On top of an AGV a laser scanner looks out just over the body, flanked by guard posts and antennas. Posts and antennas need a firm base on the thin steel cover; the scanner stands on the frame and must touch neither. Datum: the scanner's axis, on the cover's upper face.

- Scanner head: 56 mm across. Its optical part starts 10.9 mm up and must stay clear.
- Two guard posts, 16 mm, at ±43 mm across the vehicle. M5 × 20 screws hold them from under the 1.9 mm cover; each post takes 12 mm of thread.
- Two antennas, 44 mm across, at ±80 mm, on M19 stems 17 mm long with a 4 mm nut under the cover.
- Free room: 100 mm forward, where the cover's screws begin, 70 aft, 200 to each side.
- 300 a year, indoors; knocks from hands in service.

The base has to spread knocks over a thin cover and still stay out of the scanner's view. A flat aluminium plate, 7.94 mm thick, ends 3 mm below the optical part.

The thickness also suits the fasteners. An antenna stem passes plate and cover and leaves 7 mm for its 4 mm nut. A post's screw keeps about 10 mm of thread in the post, without reaching the bottom.

At 90 × 250 mm the plate runs past the antennas' outer edges by 23 mm, so they stand on it fully. The row of holes lies 5 mm off the plate's middle.

The scanner's hole is 60 mm across: 2 mm of air all round, so a knock on the cover does not reach the scanner. Posts get 5.5 mm holes and antennas 19.2.

The outline is laser-cut from 6061-T6 and the small holes are drilled. Nothing in it needs milling.

The part in OpenSCAD (millimetres):

```openscad
// Plinth. Its underside, on the cover, is z = 0; forward is -x, and the scanner's axis stands at x = -262, not at the origin.

$fn = 96;

T8 = 7.94;
CLEAR_5 = 5.5;
SIDES = [-1, 1];
BUTTON_HOLE = 19.2;
PLINTH_X = -267;
PLINTH_L = 90;
PLINTH_W = 250;
PLINTH_R = 2;
SCANNER_X = -262;
SCANNER_D = 56;
STUD_Y = 43;
ANTENNA_Y = 80;

module circles(d, points) {
    for (p = points)
        translate(p) circle(d = d);
}

STUDS = [for (s = SIDES) [SCANNER_X, s * STUD_Y]];
ANTENNAS = [for (s = SIDES) [SCANNER_X, s * ANTENNA_Y]];

module plinth() {
    linear_extrude(T8)
        difference() {
            translate([PLINTH_X, 0])
                offset(r = PLINTH_R) offset(delta = -PLINTH_R)
                    square([PLINTH_L, PLINTH_W], center = true);
            circles(CLEAR_5, STUDS);
            circles(BUTTON_HOLE, ANTENNAS);
            circles(SCANNER_D + 4, [[SCANNER_X, 0]]);  // the scanner stands on the frame, and touches no cover
        }
}

plinth();
```
